At the elbow of a robot arm, a steel cross beam has to be joined to a pivot pin at each end. Design that joining piece; 60 a year, two per robot.

Take the pivot axis as datum. The beam is 30 mm square. Its section lies 22 to 52 ahead of the axis, and from 14 below to 16 above it. Its end face is 125 from the robot's middle, and your outer face must be at 135. The pin's shank is 20 mm, a close fit, and goes on into a round boss of 28 diameter behind your piece. On the left, a 25 mm square tube rests along the top at 16 above the axis.

The pin's bearing is centred 18.1 outside your outer face. It pulls away from the beam with up to 5 kN. Outdoor use.

The pull acts 23 mm outside the middle of a piece that can only be 10 thick, so it bends the plate's free end inward: 5 kN × 23.1 mm = 115 N m. A section 32 high and 10 thick has 533 mm³, which gives 217 MPa, plus 16 of straight pull. That asks for S355; mild steel at 235 would have nothing left.

The outline follows from this. The plate is 68 long, overlaps the beam's whole end for welding, and keeps its full 32 height up to the pin. The free end is rounded at 16, which leaves 6 mm round the hole. Its upper edge at 16 carries the square tube.

The shape is the same above and below the axis, so one laser-cut piece serves left and right. The 20 H7 hole is bored after welding, both sides in line, and has a chamfer on the outer face to lead the pin in.

The part in FreeCAD (millimetres):

```python
"""Elbow ear."""

import FreeCAD as App
import Part
from FreeCAD import Vector

TUBE = 30
PIVOT_D = 20
BOOM_Z = 16
BEAM_X, ELBOW_EAR_T = -37, 10
LEAD_IN = 0.5
Y = Vector(0, 1, 0)


def lead_ins(shape, d, points, way):
    """Chamfers the mouths of bores."""
    for p in points:
        shape = shape.cut(Part.makeCone(d / 2 + LEAD_IN, d / 2, LEAD_IN, p, way))
    return shape


def make_elbow_ear():
    y = -ELBOW_EAR_T / 2
    back = BEAM_X - TUBE / 2
    a = Vector(back, y, -BOOM_Z)
    b = Vector(0, y, -BOOM_Z)
    c = Vector(0, y, BOOM_Z)
    d = Vector(back, y, BOOM_Z)
    outline = Part.Wire([
        Part.LineSegment(a, b).toShape(),
        Part.Arc(b, Vector(BOOM_Z, y, 0), c).toShape(),
        Part.LineSegment(c, d).toShape(),
        Part.LineSegment(d, a).toShape(),
    ])
    ear = Part.Face(outline).extrude(Y * ELBOW_EAR_T)
    ear = ear.cut(Part.makeCylinder(PIVOT_D / 2, ELBOW_EAR_T, Vector(0, y, 0), Y))  # H7
    return lead_ins(ear, PIVOT_D, [Vector(0, y, 0)], Y)


result = make_elbow_ear()
Part.show(result)
```
